This is the hub of an aircraft tow bar's fork: a 19 mm handle tube, coated 0.08 mm thick, slides through it and is locked by a 6.35 mm pin with 25.4 mm of grip. Measured from the pin, the handle's tip lies 60 mm forward; the pin enters from above in use and from the side, at the same station, when the handle is stowed. One side carries a 17 mm S355 arm that starts 8 mm forward with its axis 15.5 mm from the handle's, slanting outward at 8°, and the other carries two 3 mm plates of 304 stainless steel, 20 mm wide, centred 26 mm forward, with inner faces 9.4 mm above and below the handle's axis. The pin brings 1,000 N along the handle, and a hand pushes 100 N sideways 580 mm behind it. It works in rain; 3,000 a year.

The pin's 25.4 mm grip sets the outside at 25 mm. That is also just tall enough for the plates, whose outer faces lie 12.4 mm from the axis. The bore is 19.7 mm, which leaves about 0.5 mm of play over the coated handle.

The sleeve runs from 23 mm behind the pin to 82 mm ahead, so it holds 83 mm of handle. The side push then loads the handle's tip with 100 × 557 / 83 = 670 N. On the 2.65 mm walls the pin bears with 1,000 / (2 × 2.65 × 6.35) = 30 MPa.

It is turned and drilled from thick-wall S355 tube, which welds readily to the arm. The stainless plates are welded on with 309L filler, since plain steel wire can leave a brittle bead there. Two 6.7 mm holes cross at the pin's station, one upright and one sideways. The bore is reamed after welding, which pulls it out of round. The end rims are chamfered 0.5 mm, the front outer one 1.5 mm.

CAD program (FreeCAD, mm):

```python
"""Sleeve."""

import FreeCAD as App
import Part
from FreeCAD import Vector

EDGE = 0.5
SLEEVE_D, SLEEVE_FRONT, SLEEVE_BACK, SLEEVE_NOSE = 25, -82, 23, 1.5
SLEEVE_BORE, PIN_HOLE = 19.7, 6.7

outer = SLEEVE_D / 2
inner = SLEEVE_BORE / 2
profile = Part.makePolygon([
    Vector(SLEEVE_FRONT, inner + EDGE, 0),
    Vector(SLEEVE_FRONT + EDGE, inner, 0),
    Vector(SLEEVE_BACK - EDGE, inner, 0),
    Vector(SLEEVE_BACK, inner + EDGE, 0),
    Vector(SLEEVE_BACK, outer - EDGE, 0),
    Vector(SLEEVE_BACK - EDGE, outer, 0),
    Vector(SLEEVE_FRONT + SLEEVE_NOSE, outer, 0),
    Vector(SLEEVE_FRONT, outer - SLEEVE_NOSE, 0),
    Vector(SLEEVE_FRONT, inner + EDGE, 0),
])
sleeve = Part.Face(profile).revolve(Vector(0, 0, 0), Vector(1, 0, 0), 360)

for axis in (Vector(0, 0, 1), Vector(0, 1, 0)):  # towing hole and stowage hole
    sleeve = sleeve.cut(Part.makeCylinder(PIN_HOLE / 2, 2 * SLEEVE_D, axis * -SLEEVE_D, axis))

result = sleeve
Part.show(result)
```
